Six rims a year are needed for a rover whose wheels turn round a fixed axle with the motor inside it. Measured from the tyre's inner edge, the tyre sits on a 193 mm diameter from 0 to 136 mm and must not creep inward; two bearings, 78 mm outside and 10 mm wide, have their outer faces at 9 and 113 mm, and a drive plate bolts to the face at 136 mm by six M5 screws on a 95 mm circle. Each wheel takes jolts of about 460 N at the tyre's middle and 20 Nm of peak torque, in sand and dust.

A deep wheel with thin walls, ribs and a hub would need a large mould or a lot of milling. For six pieces I print it in PA12 powder, which needs no supports, and then bore the bearing seats to size.

The tyre sits on a 1.9 mm shell with a 199 mm lip at its inner edge. Six 1.8 mm ribs run nearly the full depth from the hub to the shell. Near the inner end they join a 2.5 mm web with windows between the spokes.

The hub is 85 mm outside, which leaves 3.5 mm round each seat. The more heavily loaded bearing takes about 265 N, or 265 / (78 × 10) = 0.34 MPa on the nylon. A shoulder 2 mm high stops each bearing from moving inward.

Peak torque puts 20 / (6 × 0.0475) = 70 N on each screw. The screws go into threaded inserts in 13 mm bosses, and each boss stands on a rib.

The model, in CadQuery:

```python
"""Rim. z runs outward, and the tyre's inner edge is at z = 15."""

from math import asin, cos, pi, sin
import cadquery as cq

BEARING_D, width = 78, 10  # 6812, ISO 15: outside, width
seat = BEARING_D - 0.02  # a light press in the housing
TYRE_W = 136
TYRE_IN = 15
TYRE_OUT = TYRE_IN + TYRE_W
RIM_D, RIM_LIP_D, RIM_WALL, SPOKES, WHEEL_PCD = 193, 199, 2, 6, 95
HUB_IN, HUB_OUT = 24, 128  # outer faces of the two bearings
EDGE = 0.4  # lead-in chamfer


def wheel_window(inner_r, outer_r, spoke):
    """The opening between two spokes, centred on +x."""
    inner = pi / SPOKES - asin(spoke / 2 / inner_r)
    outer = pi / SPOKES - asin(spoke / 2 / outer_r)
    return (
        cq.Workplane("XY")
        .moveTo(inner_r * cos(inner), -inner_r * sin(inner))
        .lineTo(outer_r * cos(outer), -outer_r * sin(outer))
        .threePointArc((outer_r, 0), (outer_r * cos(outer), outer_r * sin(outer)))
        .lineTo(inner_r * cos(inner), inner_r * sin(inner))
        .threePointArc((inner_r, 0), (inner_r * cos(inner), -inner_r * sin(inner)))
        .close()
        .extrude(TYRE_OUT)
        .edges("|Z")
        .fillet(5)
    )


# tyre seat with its lip
rim = (
    cq.Workplane("XY", origin=(0, 0, TYRE_IN - 2))
    .circle(RIM_LIP_D / 2)
    .extrude(2)
    .edges("%CIRCLE")
    .chamfer(EDGE)
    .faces(">Z")
    .workplane()
    .circle((RIM_D - 0.2) / 2)
    .extrude(TYRE_W)
    .edges(">Z")
    .chamfer(EDGE)
    .faces(">Z")
    .workplane()
    .hole(RIM_D - 2 * RIM_WALL)
    .edges(cq.selectors.RadiusNthSelector(0))
    .chamfer(EDGE)
)

# web with its windows
web = cq.Workplane("XY", origin=(0, 0, HUB_IN + 1)).circle((RIM_D - RIM_WALL) / 2).extrude(2.5)
window = wheel_window(62, 86, 34)
for k in range(SPOKES):
    web = web.cut(window.rotate((0, 0, 0), (0, 0, 1), (k + 0.5) * 360 / SPOKES))

# ribs from the hub wall to the rim
rib_in, rib_out = seat / 2 + 2, RIM_D / 2 - 1
ribs = (
    cq.Workplane("XY", origin=(0, 0, HUB_IN + 1))
    .polarArray((rib_in + rib_out) / 2, 0, 360, SPOKES)
    .rect(rib_out - rib_in, 1.8)
    .extrude(TYRE_OUT - HUB_IN - 1)
)

hub = cq.Workplane("XY", origin=(0, 0, HUB_IN)).circle((seat + 7) / 2).extrude(TYRE_OUT - HUB_IN)

# wheel screw bosses
screws = cq.Workplane("XY", origin=(0, 0, TYRE_OUT)).polarArray(WHEEL_PCD / 2, 0, 360, SPOKES)
bosses = screws.circle(6.5).extrude(-16)

rim = rim.union(web).union(hub).union(ribs).union(bosses)

# stepped bore: each step is (diameter, up to z)
low = HUB_IN
for d, high in [(seat, HUB_IN + width), (seat - 4, HUB_IN + width + 4), (seat + 2, HUB_OUT - width - 4), (seat - 4, HUB_OUT - width),
                (seat, HUB_OUT), (seat + 1, TYRE_OUT)]:
    rim = rim.cut(cq.Workplane("XY", origin=(0, 0, low)).circle(d / 2).extrude(high - low))
    low = high

rim = rim.cut(screws.circle(3).extrude(-11, combine=False))

result = rim
```
